Wanted: the wheel that drives a rubber track, 400 a year. One turn must move the track by 900 mm.

The track's drive pockets are 90 mm apart along its pitch line. They lie in the middle of a smooth rubber crown, whose surface is 20 mm inside the pitch line and which rests on your wheel. Each pocket is 15 mm deep. Along the track it is 10 mm long on its floor, with flanks at 30 degrees. Across the track it is 14 mm wide on the floor and 18 mm at the mouth. The track wraps half the wheel.

The wheel is joined to a steel hub with a 42 mm spigot. Peak torque is 100 N m either way, with about 800 N of pull in the track. Mud and grass get inside and must find a way out, and the rubber must not be cut.

900 mm a turn at a pitch of 90 mm means ten teeth and a pitch radius of 143.2 mm. The rim that carries the crown then lies at 123.2 mm.

A 12 mm plate fits the 14 mm pocket floor with 1 mm a side, so the whole wheel can be laser-cut flat from S355. The teeth are 13.5 mm high, 18 mm wide at the root and 9 at the tip, and stay clear of the pocket's floor. Their corners have 2 mm radii, to spare the rubber. Laser-cutting leaves the plate's edges sharp, and they could cut it: along the rim and the teeth they are rounded to 1 mm on both faces afterwards. Half a wrap engages five teeth, but one alone, its edges rounded, would see only 800 x 13.5 / 641 = 17 MPa at its root.

Six spokes leave large windows for mud. Each is 11 mm wide. If its root took a full sixth of the torque, 16.7 N m on 242 mm³ would give 69 MPa. The windows' corners have 6 mm radii. The 42.2 mm hole slips over the hub for welding.

CAD program (build123d, mm):

```python
"""Sprocket. One tooth points along +x; the rim between the teeth carries the track's crown."""

import math
from build123d import *

TRACK_PITCH = 90
CARCASS = 8
CROWN_H = 16
SPROCKET_TEETH = 10
CROWN_IN = CARCASS / 2 + CROWN_H
SPROCKET_PITCH_R = SPROCKET_TEETH * TRACK_PITCH / (2 * math.pi)
SPROCKET_T, SPOKES, SPOKE_W, SPROCKET_RING_R, SPROCKET_BOSS_R = 12, 6, 11, 111, 30
SPROCKET_RIM_R = SPROCKET_PITCH_R - CROWN_IN
TOOTH_H, TOOTH_ROOT, TOOTH_TIP, TOOTH_R = 13.5, 18, 9, 2  # they swing into the pockets with 0.5 to spare
EDGE_R = 1  # along the rim and the teeth, rounded after laser-cutting to spare the rubber
SPROCKET_HUB_SEAT = 42

root, tip = math.sqrt(SPROCKET_RIM_R ** 2 - TOOTH_ROOT ** 2 / 4), SPROCKET_RIM_R + TOOTH_H
with BuildPart() as sprocket:
    with BuildSketch() as outline:
        Circle(SPROCKET_RIM_R)
        with PolarLocations(0, SPROCKET_TEETH):
            Polygon((SPROCKET_RING_R, 0), (root, -TOOTH_ROOT / 2), (tip, -TOOTH_TIP / 2), (tip, TOOTH_TIP / 2), (root, TOOTH_ROOT / 2), align=None)
        fillet([v for v in outline.vertices() if Vector(v).length > SPROCKET_RIM_R - 0.1], TOOTH_R)
        with BuildSketch(mode=Mode.PRIVATE) as windows:
            Circle(SPROCKET_RING_R)
            Circle(SPROCKET_BOSS_R, mode=Mode.SUBTRACT)
            with PolarLocations(0, SPOKES):
                Rectangle(tip, SPOKE_W, align=(Align.MIN, Align.CENTER), mode=Mode.SUBTRACT)
            fillet(windows.vertices(), 6)
        add(windows.sketch, mode=Mode.SUBTRACT)
        Circle(SPROCKET_HUB_SEAT / 2 + 0.1, mode=Mode.SUBTRACT)
    extrude(amount=SPROCKET_T / 2, both=True)
    fillet([edge for face in sprocket.faces().filter_by(Axis.Z) for edge in face.outer_wire().edges()], EDGE_R)

result = sprocket.part
```
